- Needed: 3,000 a year, to hold the lid on the end of a robot joint.
- Datum: the housing's end face, z = 0, outward positive; angles from the joint's side branch.
- Housing: Ø90 outside, open mouth Ø79.3. It has four M2.5 threads, 6 deep, on Ø83 at 32°, 122°, 212° and 302°.
- Lid: a Ø78.4 rim level with z = 0, and a Ø71 crown that rises to z = 4. A pry groove round the crown, z 1 to 2.5, must be covered.
- Load: the friction of the lid's O-ring, the push of a soft pad under the lid, and knocks from people and fixtures.
- It shows on the finished arm and is touched by hand. It must not stand out beyond the housing's Ø90.

The ring has to reach from the screws on Ø83 inward over the lid's rim, and up past the pry groove. So it is 4 high, with a bore of 71.5 at the top, 0.25 off the crown all round.

It is die cast in A380. At 3,000 a year the screw holes can be cast too, which leaves no machining. All upright faces therefore have 4° of draft, and the bore opens to 72.1 at the bottom. It still overlaps the lid's rim by about 3 mm.

Outside, the ring follows the Ø90 barrel for 1.8 and then slopes up to the crown, so hands and sleeves meet no square edge. Each screw head sits in a Ø5 recess on 1.2 of metal, which leaves 4.8 of a 6 mm screw in the thread. The casting is tumbled and painted orange.

CAD program (FreeCAD, mm):

```python
"""Large cap ring."""

import FreeCAD as App
import Part
from FreeCAD import Vector
import math

CLEAR = {2.5: 2.7, 3: 3.4, 4: 4.5, 5: 5.5, 6: 6.6}
COUNTERBORE = {2.5: 5.0, 3: 6.0, 4: 7.5, 5: 9.0}
CAP_H, CAP_EDGE = 4, 1.8
CAP_DRAFT = 4  # of the die-cast ring and lid
CAP_SEAT = 1.2

dia = 90
cap_turn = 32
lid_d, cap_pcd = dia - 19, dia - 7


def circle(shape, pcd, count, turn=0):
    """Copies of a shape on a bolt circle."""
    first = shape.translated(Vector(pcd / 2, 0, 0))
    return [first.rotated(Vector(0, 0, 0), Vector(0, 0, 1), turn + 360 * k / count) for k in range(count)]


def cone(d_low, d_high, z_low, z_high):
    """A round piece that tapers from one diameter to another."""
    return Part.makeCone(d_low / 2, d_high / 2, z_high - z_low, Vector(0, 0, z_low))


def cap_taper(depth):
    """What the draft adds to a diameter over this depth."""
    return 2 * depth * math.tan(math.radians(CAP_DRAFT))


clear, sunk = CLEAR[2.5], COUNTERBORE[2.5]
hole = cone(clear, clear + cap_taper(CAP_SEAT), 0, CAP_SEAT).fuse(
    cone(sunk, sunk + cap_taper(CAP_H - CAP_SEAT), CAP_SEAT, CAP_H))

edge_d = dia - cap_taper(CAP_EDGE)
part = cone(dia, edge_d, 0, CAP_EDGE).fuse(cone(edge_d, lid_d + 2, CAP_EDGE, CAP_H))
part = part.cut(cone(lid_d + 0.5 + cap_taper(CAP_H), lid_d + 0.5, 0, CAP_H))
part = part.cut(circle(hole, cap_pcd, 4, cap_turn))

result = part.removeSplitter()
Part.show(result)
```
